The front wheel of a floor scrubber both drives and steers. Its fork needs an upright pin that turns in the chassis; 150 a year.

Heights run from the top face of the fork's crown, a 9.5 mm plate with a 20.2 mm centre hole and four M8 screws from below on a 62 mm circle. A steering gear, 12.7 mm thick with a 44 mm bore and threads for those screws, has its underside at 13.5 mm. Two 6207 bearings (35 × 72 × 17 mm) have their undersides at 36.5 and 113.5 mm, with a spacer between their inner rings. A cap held by three M5 screws on a 22 mm circle clamps the rings from above.

The floor is 254.5 mm below the crown's face. There the tyre can push sideways with 2 kN, under 2.8 kN of weight. Steering takes up to 140 N·m.

Bending decides the pin. The side force acts 291 mm below the lower bearing's shoulder: 2 kN × 0.291 m = 582 N·m, or 138 MPa in a 35 mm shaft. C45 stands that with room for the notch at the shoulder, which gets a 1 mm fillet.

It is turned in one piece, so the seats run true to each other, and zinc-plated. An 82.5 mm flange spreads the moment on the crown, and a 20 mm pilot centres it. The M8 screws pass through the flange into the gear, so steering torque goes from gear to fork without twisting the slender part.

A 44 mm seat centres the gear and ends as the shoulder under the lower bearing. The bearing seat is 34.98 mm, so the pin slides in by hand. It stops 3 mm short of the upper ring's top, so the cap presses on the ring and not on the pin.

CAD program (build123d, mm):

```python
"""Kingpin, upright on the z axis. z = 0 is the floor; the top face of the fork's crown lies at z = 254.53."""

import math
from build123d import *

T10 = 9.53
PITCH = {3: 0.5, 4: 0.7, 5: 0.8, 6: 1, 8: 1.25, 10: 1.5, 12: 1.75}  # ISO coarse threads
CLEAR = {3: 3.4, 4: 4.5, 5: 5.5, 6: 6.6, 8: 9, 10: 11}  # ISO 273 clearance holes
FAR = 2000  # past the whole machine
SHAFT_FIT = 0.02
FORK_Z = 245
GEAR_Z, GEAR_SEAT, GEAR_PCD, KINGPIN_FLANGE, KINGPIN_PILOT, KINGPIN_TOP = 268, 44, 62, 82.55, 20, 382
HEAD_BOTTOM = 291
HEAD_BEARING = (35, 47, 72, 17)
CAP_PCD = 22
CAP_THREAD = 10


def circle_of(diameter, count=4, start=45, about=(0, 0)):
    """Points spread evenly on a pitch circle."""
    turns = [math.radians(start + 360 * k / count) for k in range(count)]
    return [(about[0] + diameter / 2 * math.cos(a), about[1] + diameter / 2 * math.sin(a)) for a in turns]


def line_through(corners, grow=0, closed=True):
    """A wire through corners (u, v) or (u, v, radius), with all its sides moved outward by grow."""
    points = [Vector(c[0], c[1]) for c in corners]
    sense = math.copysign(1, sum(a.cross(b).Z for a, b in zip(points, points[1:] + points[:1])))
    bends = []
    for k, (point, corner) in enumerate(zip(points, corners)):
        come, go = (point - points[k - 1]).normalized(), (points[(k + 1) % len(points)] - point).normalized()
        turn = math.atan2(come.cross(go).Z, come.dot(go))
        point += Vector(come.Y + go.Y, -come.X - go.X) * (sense * grow / (1 + come.dot(go)))
        radius = corner[2] + grow * math.copysign(1, turn * sense) if len(corner) > 2 and corner[2] else 0
        back = radius * abs(math.tan(turn / 2))
        bends.append((point - come * back, point + (go - come).normalized() * radius * (1 / math.cos(turn / 2) - 1), point + go * back))
    edges = []
    for (start, middle, end), after in zip(bends, bends[1:] + bends[:closed]):
        if (end - start).length > 1e-6:
            edges.append(Edge.make_three_point_arc(start, middle, end))
        if (after[0] - end).length > 1e-6:
            edges.append(Edge.make_line(end, after[0]))
    return Wire(edges)


def outline(corners, plane=Plane.XY, grow=0):
    """The face inside those corners, on a plane."""
    return plane * Face(line_through(corners, grow))


def revolved(corners, grow=0):
    """The outline (radius, z) turned about the z axis."""
    with BuildPart() as round_body:
        with BuildSketch(Plane.XZ):
            add(outline(corners, grow=grow))
            if grow:
                split(bisect_by=Plane.YZ)
        revolve(axis=Axis.Z)
    return round_body.part


def holes(points, diameter, plane=Plane.XY, start=-FAR, end=FAR):
    """Cuts round holes, square to the plane, in the part in hand."""
    add([Solid.make_cylinder(diameter / 2, end - start, Plane(plane.from_local_coords((*p, start)), x_dir=plane.x_dir, z_dir=plane.z_dir)) for p in points], mode=Mode.SUBTRACT)


def tapped(places, size, depth):
    """Cuts blind tapped holes in the part in hand: the thread, and the drill's run-out and point under it."""
    core, floor = (size - PITCH[size]) / 2, -depth - 3 * PITCH[size]
    room = revolved([(0, 0), (size / 2, 0), (size / 2, -depth), (core, -depth), (core, floor), (0, floor - core * 0.6)])
    add([place * room for place in places], mode=Mode.SUBTRACT)


def stepped(steps, bore=(), lead=0.5):
    """The section (radius, z) of a turned piece from its steps (diameter, z from, z to) outside and inside, lowest first, with lead-in chamfers."""
    corners = [(d / 2, z) for d, *ends in steps for z in ends] + ([(d / 2, z) for d, *ends in bore for z in ends][::-1] or [(0, steps[-1][2]), (0, steps[0][1])])
    points, section = [Vector(*c) for c in corners], []
    for k, point in enumerate(points):
        come, go = point - points[k - 1], points[(k + 1) % len(points)] - point
        broken = point.X and come.cross(go).Z > 0 and min(come.length, go.length) > 2 * lead
        section += [point - come.normalized() * lead, point + go.normalized() * lead] if broken else [point]
    return [(p.X, p.Y) for p in section]


crown = FORK_Z + T10
with BuildPart() as kingpin:
    add(revolved(stepped([(KINGPIN_PILOT, crown - 8, crown), (KINGPIN_FLANGE, crown, GEAR_Z), (GEAR_SEAT - 0.04, GEAR_Z, HEAD_BOTTOM), (HEAD_BEARING[0] - SHAFT_FIT, HEAD_BOTTOM, KINGPIN_TOP)])))  # slides into two 6207
    fillet(kingpin.edges().filter_by(GeomType.CIRCLE).filter_by_position(Axis.Z, HEAD_BOTTOM - 0.1, HEAD_BOTTOM + 0.1).sort_by(SortBy.RADIUS)[0], 1)
    holes(circle_of(GEAR_PCD), CLEAR[8])
    tapped([Pos(*p, KINGPIN_TOP) for p in circle_of(CAP_PCD, 3, 60)], 5, CAP_THREAD)

result = kingpin.part
```
